- Job: cover a quadcopter's electronics, hold its camera, transmitter and antenna, and clamp its circuit board. 200 a year.
- Datum: centre of the frame's top face, nose to -y.
- Frame: four 4.6 mm seats, 0.6 mm deep, on the axes 18.03 mm out. Thread-forming 2 x 12 screws come up from z -3.6.
- Grommets there: bore 4, height 4.5 mm, to be squeezed about 10%.
- Board: top at z 2.5; leads up to 1.8 mm thick cross its edge. A video plug at (10.5, -5.3) leaves towards +x.
- Camera: 14 mm wide, M2 thread each side, pivot at y -1, z 23.5; 13 mm lens, tilting 15 to 47°.
- Transmitter: 14 mm square, foam-taped upright at y 10, z 11.5; needs air.
- Antenna: 1.4 mm coax rising at (-1.8, 14), tied; its plug needs a 3 mm hole.
- Propellers: 51 mm, at (±31, ±33), above z 12.
- Loads: 150 N on top, 50 N sideways at the pivot.

A hollow hood with undercuts inside suits powder printing, which needs no supports, and PA12 is tough in every direction. Walls are mostly 2 to 3 mm; I estimate first yield at 270 N on top and 140 N at the pivot, both to be tested.

Four ears carry 4 mm sleeves that go through the grommets to the frame, so the screws clamp solid plastic. The ears stop at 4 mm, which squeezes each grommet by 11%. Their pilot holes are drilled to 1.6 mm and give the screws about 4 mm of thread. The rails between the ears stay 2.3 mm above the board, to pass the leads.

Two cheeks grip the camera, and the ends of the lens window stop its tilt. The side windows give the transmitter air, and the left one lets the video plug out. In the tail are a flat for the transmitter, a 3.2 mm port for the antenna's plug, an open 1.8 mm groove for the coax, and a neck for the tie.

The model, in build123d:

```python
"""Canopy."""

import math
from build123d import *

UP = (Align.CENTER, Align.CENTER, Align.MIN)
DOWN = (Align.CENTER, Align.CENTER, Align.MAX)
SIDES = (1, -1)
DIAMOND = -45  # board, battery and the frame's middle are turned so that a corner points forward (-y)
M2_CLEAR = 2.4
PILOT = 1.6
LEAD_IN = 0.3
STACK_PATTERN = 25.5  # whoop board standard
POST_SEAT_DEPTH = 0.6
EAR_D, EAR_TOP, EAR_BLEND = 6.2, 8.5, 10
POST_D, POST_BORE = 4, 2.2  # a sleeve from each ear through its grommet to the frame, so that the screw clamps all round
RAIL_OUTSIDE, RAIL_INSIDE, RAIL_BOTTOM = 31, 26.2, 4.8
RAIL_CORNER, RAIL_ROUND = 6, 1
SHELL = [  # level sections: z, y of the nose, the left flank as (x, y), y of the tail
    (7, -19.5, [(4.5, -16), (10.2, -10.3), (14.5, 1), (13, 8), (6, 14.6), (3, 17.3)], 19.3),
    (9.5, -16.3, [(4.5, -14.8), (9.2, -9.8), (12, 0.5), (11, 8.7), (6, 13.8), (3, 15.4)], 16.1),
    (13, -14.5, [(4.5, -13.4), (8.4, -9), (10, 0), (9.6, 9), (6, 13.2), (3, 14.7)], 15.2),
    (17.5, -14, [(4.7, -13), (8.4, -8.5), (9.5, 0), (9.2, 8.5), (6, 13), (3, 14.6)], 15.1),
    (21.5, -13.2, [(5, -12.2), (8.4, -7.6), (9.3, 0), (8.7, 7.5), (5.7, 12), (2.8, 14.3)], 15),
    (25, -12.2, [(5.2, -11.1), (8.4, -6.9), (9.2, -0.5), (7.4, 6), (4.1, 10), (2.4, 13.5)], 15),
    (28.5, -10.3, [(5.2, -9.5), (8.3, -5.7), (9, -0.5), (6.1, 4.2), (2.9, 8.7), (2.1, 13.5)], 15.3),
    (31.5, -8.3, [(4.9, -7.6), (7.7, -4.5), (7.9, -0.3), (4.8, 3.3), (2.4, 8.2), (2.1, 14)], 16.7),
    (34, -6.4, [(3.9, -5.9), (6.2, -3.6), (6.1, -0.4), (3.3, 2.9), (1.9, 8), (2, 14.5)], 17.8),
    (36, -5, [(2.4, -4.7), (3.9, -3.2), (3.4, -0.8), (1.5, 2.6), (1.2, 8), (1.6, 14.5)], 18),
    (37, -4.2, [(1, -4), (1.4, -3.1), (1, -1), (0.5, 2.5), (0.5, 8), (1, 14.2)], 17.2),
]
ROOM = [  # the same for the inside
    (6, -15, [(3.8, -13), (8, -8.6), (12.5, 1), (11, 6.5), (5, 11.5), (2.6, 12.8)], 13.2),
    (9.5, -13, [(3.6, -11.6), (6.8, -8), (9.4, 0.5), (8.7, 7.5), (5, 10.9), (2.6, 12)], 12.3),
    (13, -11.8, [(3.5, -10.7), (6.3, -7.4), (7.7, 0), (7.5, 7.8), (5, 10.5), (2.6, 11.5)], 11.8),
    (17.5, -11.3, [(3.5, -10.3), (6.3, -7.2), (7.4, 0), (7.3, 7.7), (4.8, 10.4), (2.5, 11.5)], 11.8),
    (21.5, -11, [(3.7, -10), (6.4, -6.8), (7.2, 0), (6.5, 6.6), (3.9, 9.7), (2, 11)], 11.5),
    (25, -10, [(3.9, -9.2), (6.5, -6), (7.1, -0.5), (5.2, 4.8), (2.4, 7.7), (1.2, 8.8)], 9.3),
    (28.5, -8.2, [(3.8, -7.6), (6.3, -4.8), (6.6, -0.8), (3.9, 2.8), (1.8, 4.4), (0.9, 5)], 5.2),
    (30.5, -6.7, [(3.5, -6.1), (5.5, -3.9), (5.4, -0.9), (2.9, 1.5), (1.4, 2.3), (0.7, 2.6)], 2.7),
]
SIDE_WINDOW = [(2, 4), (10.5, 12.5), (-0.5, 17.3), (-8.6, 18.8), (-11.2, 4)]  # y, z
TOP_WINDOW = [(0.5, 27.7), (3.5, 26), (4.5, 21.5), (7.7, 21), (7.2, 25.8), (3.7, 29.8), (1.2, 29.8)]
NOSE_WINDOW = [(0, 17.8), (-4, 10), (0, 8.3), (4, 10)]  # x, z
RIM_ROUND = 0.35  # of the windows
WINDOW_ROUND, SIDE_WINDOW_ROUND, WINDOW_INNER = 1, 2, 3.5  # the side windows leave a spine of this half width
CHEEK_D, CHEEK_X, CHEEK_THICK, CHEEK_ROUND, CHEEK_PAD_D = 7, 9.7, 1.8, 0.3, 5
PIVOT_Y, PIVOT_Z = -1, 23.5
TILT_LOW, TILT_HIGH = 15, 47
CASE = 14
CASE_DEPTH = 6
CASE_ROUND = 2.5
LENS_D = 13
LENS_FACE = 11.5
CAMERA_PLAY = 0.3
COAX_D = 1.4
COAX_X = -1.8
COAX_Y = 14
GROOVE_WIDTH = 1.8  # open, in the fin's right flank: the coax is laid in from the side
PORT_D, PORT_LENGTH, PORT_Z, PORT_LEAN = 3.2, 11, 24.5, 50  # under the groove, for the coax's U.FL plug to pass
TIE_Z, TIE_WIDTH, TIE_THICK = 30, 2, 1
TIE_Y = 12
NECK_LENGTH = 6.5
NECK_WIDTH = 4
GROMMET_ROOM = 4
TRANSMITTER = 14
SEAT_Y, TRANSMITTER_Z = 10, 11.5  # the transmitter stands on a flat in the canopy's tail, in the draught of the windows
EAR_RADIUS = STACK_PATTERN / math.sqrt(2)


def level_section(z, nose, flank, tail):
    """One closed, symmetric section of the canopy."""
    points = [(x, y, z) for x, y in [(0, nose), *flank, (0, tail)]]
    half = Edge.make_spline(points, tangents=[(flank[0][0], 0, 0), (-flank[-1][0], 0, 0)], parameters=list(range(len(points))), scale=False)
    return Face(Wire([half, half.mirror(Plane.YZ)]))


def lens_plane(tilt, distance=0):
    """Square to the camera's line of sight, so far ahead of the pivot."""
    sight = Vector(0, -math.cos(math.radians(tilt)), math.sin(math.radians(tilt)))
    return Plane(Vector(0, PIVOT_Y, PIVOT_Z) + sight * distance, (1, 0, 0), sight)


with BuildPart() as rails:
    with BuildSketch(Plane.XY.offset(RAIL_BOTTOM)) as plan:
        RectangleRounded(RAIL_OUTSIDE, RAIL_OUTSIDE, EAR_D / 2, rotation=DIAMOND)
        with PolarLocations(EAR_RADIUS, 4):
            Circle(EAR_D / 2)
        fillet([v for v in plan.vertices() if min(abs(v.X), abs(v.Y)) > 1], EAR_BLEND)
        RectangleRounded(RAIL_INSIDE, RAIL_INSIDE, RAIL_CORNER, rotation=DIAMOND, mode=Mode.SUBTRACT)
    extrude(amount=EAR_TOP - RAIL_BOTTOM)
    fillet(rails.edges().group_by(Axis.Z)[-1], RAIL_ROUND)
    with Locations((0, 0, GROMMET_ROOM)), PolarLocations(EAR_RADIUS, 4):
        Cylinder(EAR_D / 2, RAIL_BOTTOM - GROMMET_ROOM, align=UP)
        Cylinder(POST_D / 2, GROMMET_ROOM + POST_SEAT_DEPTH, align=DOWN)

with BuildPart() as cheek:
    with Locations(Plane((CHEEK_X, PIVOT_Y, PIVOT_Z), z_dir=(1, 0, 0))):
        Cylinder(CHEEK_D / 2, CHEEK_THICK, align=DOWN)
        fillet(cheek.edges().sort_by(Axis.X)[-1], CHEEK_ROUND)
        Cylinder(CHEEK_PAD_D / 2, CHEEK_X - CASE / 2, align=DOWN)
    mirror(about=Plane.YZ)

with BuildPart() as swing:  # the room that the camera's case sweeps
    with Locations((0, PIVOT_Y, PIVOT_Z)):
        Cylinder(math.hypot(CASE, CASE_DEPTH) / 2 + CAMERA_PLAY, CASE + 2 * CAMERA_PLAY, rotation=(0, 90, 0))
    fillet(swing.edges().filter_by(GeomType.CIRCLE), CASE_ROUND)

with BuildPart() as room:
    loft([level_section(*row) for row in ROOM])
    with Locations((0, SEAT_Y, TRANSMITTER_Z)):
        Box(TRANSMITTER, TRANSMITTER, TRANSMITTER, align=(Align.CENTER, Align.MIN, Align.CENTER), mode=Mode.SUBTRACT)

with BuildPart() as canopy:
    loft([level_section(*row) for row in SHELL])
    for distance in (CASE_DEPTH / 2, 2 * LENS_FACE):  # the ends of the lens window are the tilt's stops
        with BuildSketch(lens_plane((TILT_LOW + TILT_HIGH) / 2, distance)):
            travel = 2 * distance * math.tan(math.radians(TILT_HIGH - TILT_LOW) / 2)
            SlotCenterToCenter(travel, LENS_D + 2 * CAMERA_PLAY, rotation=90)
    loft(ruled=True, mode=Mode.SUBTRACT)
    for side in SIDES:
        with BuildSketch(Plane.YZ.offset(side * WINDOW_INNER)) as windows:
            Polygon(*SIDE_WINDOW, align=None)
            fillet(windows.vertices(), SIDE_WINDOW_ROUND)
            Polygon(*TOP_WINDOW, align=None)
            fillet([v for v in windows.vertices() if v.Y > SIDE_WINDOW[3][1]], WINDOW_ROUND)
        extrude(amount=side * EAR_RADIUS, mode=Mode.SUBTRACT)
    with BuildSketch(Plane.XZ.offset(CASE / 2)) as nose:
        Polygon(*NOSE_WINDOW, align=None)
        fillet(nose.vertices(), WINDOW_ROUND)
    extrude(amount=EAR_RADIUS, mode=Mode.SUBTRACT)
    flanks = canopy.faces().sort_by(SortBy.AREA)[-2:]
    fillet([edge for edge in flanks.edges() if abs(edge.center().X) > 0.1 and SHELL[0][0] + 0.1 < edge.center().Z < SHELL[-1][0] - 0.1], RIM_ROUND)
    add(room.part, mode=Mode.SUBTRACT)
    add(swing.part, mode=Mode.SUBTRACT)

    with BuildSketch(Plane.XY.offset(TIE_Z)):  # the tie's way through the fin and round its neck
        with Locations((0, TIE_Y - NECK_LENGTH / 2 - TIE_THICK - 2 * CAMERA_PLAY)):
            Rectangle(CASE, CASE, align=(Align.CENTER, Align.MIN))
        with Locations((0, TIE_Y)):
            SlotOverall(NECK_LENGTH, NECK_WIDTH, rotation=90, mode=Mode.SUBTRACT)
    extrude(amount=TIE_WIDTH / 2 + CAMERA_PLAY, both=True, mode=Mode.SUBTRACT)
    with BuildSketch(Plane.XY.offset(PORT_Z)), Locations((COAX_X + COAX_D / 2, COAX_Y)):
        SlotOverall(CASE, GROOVE_WIDTH, align=(Align.MAX, Align.CENTER))
    extrude(amount=PIVOT_Z, mode=Mode.SUBTRACT)
    with Locations(Pos(COAX_X, COAX_Y, PORT_Z) * Rot(-PORT_LEAN, 0, 0)):
        Cylinder(PORT_D / 2, PORT_LENGTH, mode=Mode.SUBTRACT)

    add(cheek.part)
    add(rails.part)
    with Locations((0, PIVOT_Y, PIVOT_Z)):
        Cylinder(M2_CLEAR / 2, 2 * CHEEK_X, rotation=(0, 90, 0), mode=Mode.SUBTRACT)
    with PolarLocations(EAR_RADIUS, 4):
        Cylinder(PILOT / 2, EAR_TOP, align=UP, mode=Mode.SUBTRACT)
        with Locations((0, 0, GROMMET_ROOM)):
            Cylinder(POST_BORE / 2, EAR_TOP, align=DOWN, mode=Mode.SUBTRACT)
            Cone(POST_BORE / 2, PILOT / 2, LEAD_IN, align=UP, mode=Mode.SUBTRACT)

result = canopy.part
```
